In the clamp of a busway tap box, a screw lifts a steel plate against the rail, and a spring between the two must keep the grip when the rail's height varies. The screw pushes up with a shoulder 7 mm in diameter, from which a 4.5 mm spigot passes on through spring and plate; measured from the screw's axis, the plate's flat underside reaches 44 mm to both sides, 36 mm toward the box and 39 mm away from it, and the slack spring may take up 7 mm of height below it. About 500 N is wanted after 2.1 mm of travel, with no lasting set after 3 mm; 1,500 a year, in dry rooms.

Some 500 N within 2.1 mm, in 7 mm of height, suits a wide leaf better than a coil. The leaf is 88 mm long, the full width of the plate, 60 mm wide and 1.5 mm thick. Its rate is 48 x 206,000 x 16.9 / 88³ = 245 N/mm, or 515 N at 2.1 mm.

It is bowed by 4 mm, so at 3 mm of travel it is not yet flat. The stress beside the hole is then 735 x 88 / 4 / 20.4 = 790 MPa. Mild steel would stay bent, so it is hardened spring steel.

The middle 24 mm are flat, as a seat for the screw. The hole is 5.6 mm: loose on the spigot, yet the 7 mm shoulder still overlaps its rim all round when the leaf sits off centre.

The strip is cut and bent to an inside radius of 6 mm, four thicknesses, to avoid cracks. The coat is zinc flake, since electroplating can make hard steel brittle.

CAD program (CadQuery, mm):

```python
"""Clamp spring."""

import math

import cadquery as cq

CLAMP_W = 88
BOW_W, BOW_T, BOW_FLAT, BOW_RISE = 60, 1.5, 24, 4  # the clamp's leaf spring, 245 N/mm
BOW_HOLE = 5.6

# Drawn free. The screw's shoulder bears on its middle, its ends on the plate; it flattens once the plate meets the rail
end, flat, mid = CLAMP_W / 2, BOW_FLAT / 2, BOW_T / 2
angle = math.atan2(BOW_RISE, end - flat)
dx, dz = mid * math.sin(angle), mid * math.cos(angle)
miter = mid * math.tan(angle / 2)
bend_r = 4 * BOW_T  # inside radius

right = [
    (flat + miter, 0),
    (end + dx, mid + BOW_RISE - dz),
    (end - dx, mid + BOW_RISE + dz),
    (flat - miter, BOW_T),
]
left = [(-x, z) for x, z in reversed(right)]

result = (
    cq.Workplane("XZ")
    .polyline(right + left)
    .close()
    .extrude(BOW_W / 2, both=True)
    # inside of the bends, then outside
    .edges("|Y").edges(">>Z[1]").fillet(bend_r)
    .edges("|Y").edges("<Z").fillet(bend_r + BOW_T)
    .faces("<Z").workplane(origin=(0, 0, 0))
    .hole(BOW_HOLE)
)
```
